We need the upright plate that closes the front and back of a switchgear cabinet's base and takes its floor feet. Measure x from the cabinet's centre and z from the floor.

- Three skids, 203 wide and 103.1 high, stand at x = -508, 0 and 508. The plate is welded across their ends. Their 3.42 mm side walls run on past it, up to z = 58.
- Fork openings between the skids: 305 wide, 76 high.
- Each foot, at x = -521, 0 and 521, has two M12 bolts 64 apart at z = 35. A nut plate behind is held by two M8 screws above them at z = 72.
- Fork covers take M8 screws at x = ±254 ± 89, z = 88, with nothing standing proud.
- A sill drops over the plate. Its end flanges have inside faces at x = ±606.1 and reach down to z = 105; its underside is at z = 147.6.

A corner foot can pull with 2.3 kN, its anchor 68 mm out from the plate. Dry room. 600 a year.

The feet and fork covers lie against its front and the nut plates against its back, so the plate stays flat: 3.42 mm S235, laser cut, and powder coated after welding to the skids.

It is 1,211.8 mm long, which leaves 0.2 mm at each end between the outer skid walls. The fork notches are 312.2 mm wide, not 305, so that the skid walls pass through them with 0.2 mm to spare. They are 76 mm high and leave a 64 mm web above. The three legs are each 196 mm wide, enough for a foot and its nut plate.

The plate is 140 mm high and ends 7.6 mm under the sill. Above the skids its ends are cut back 1.3 mm, which gives the sill flanges 1.5 mm of room as they drop over.

Foot bolts get 13.5 mm holes and nut plate screws 9 mm. The cover screws go into M8 rivet nuts, whose 11 mm holes are countersunk so that the heads lie flush.

The model, in CadQuery:

```python
"""Base rail, drawn lying flat: x is from the cabinet's centre, y is the brief's z, up from the floor, and the front face is on z = 0."""

import cadquery as cq

WIDTH = 1219
PLATE = 3.42
CLEAR = {4: 4.5, 5: 5.5, 6: 6.6, 8: 9, 10: 11, 12: 13.5}  # clearance holes
RIVET_NUT = {8: (11, 14), 10: (13, 18)}
RIVET_HEAD = 1.5
SIDES = (-1, 1)
FLOOR = 151
BEARER = 44.45
SKID_W = 203
SKID_H = FLOOR - PLATE - BEARER
SKID_X = (WIDTH - SKID_W) / 2
BASE_RAIL_H = 140
SILL_ROOM = 1.5  # at each end of a base rail, where the sill drops over it
POCKET_X, POCKET_H = SKID_X / 2, 76  # fork pockets
COVER_SCREW_X = 89
COVER_SCREW_Z = 88
FOOT_XS = (-521, 0, 521)
FOOT_BOLT_X, FOOT_BOLT_Z, KEEP_SCREW_Z = 32, 35, 72


def rivet_holes(body, points, d):
    """Countersunk seats for rivet nuts."""
    hole = RIVET_NUT[d][0]
    return body.pushPoints(points).cskHole(hole, hole + 2 * RIVET_HEAD, 90)


FOOT_BOLTS = [(x + s * FOOT_BOLT_X, FOOT_BOLT_Z) for x in FOOT_XS for s in SIDES]
KEEP_SCREWS = [(x, KEEP_SCREW_Z) for x, _ in FOOT_BOLTS]
COVER_SCREWS = [(s * POCKET_X + k * COVER_SCREW_X, COVER_SCREW_Z) for s in SIDES for k in SIDES]

rail = (
    cq.Workplane("XY")
    .rect(WIDTH - 2 * PLATE - 0.4, BASE_RAIL_H, centered=(True, False))
    .extrude(-PLATE)
    .pushPoints([(-POCKET_X, 0), (POCKET_X, 0)])
    .rect(SKID_X - SKID_W + 2 * PLATE + 0.4, 2 * POCKET_H)
    .cutThruAll()
    .pushPoints([(s * WIDTH / 2, BASE_RAIL_H) for s in SIDES])
    .rect(2 * (PLATE + SILL_ROOM), 2 * (BASE_RAIL_H - SKID_H))
    .cutThruAll()
    .pushPoints(FOOT_BOLTS)
    .hole(CLEAR[12])
    .pushPoints(KEEP_SCREWS)
    .hole(CLEAR[8])
)
rail = rivet_holes(rail, COVER_SCREWS, 8)

result = rail
```
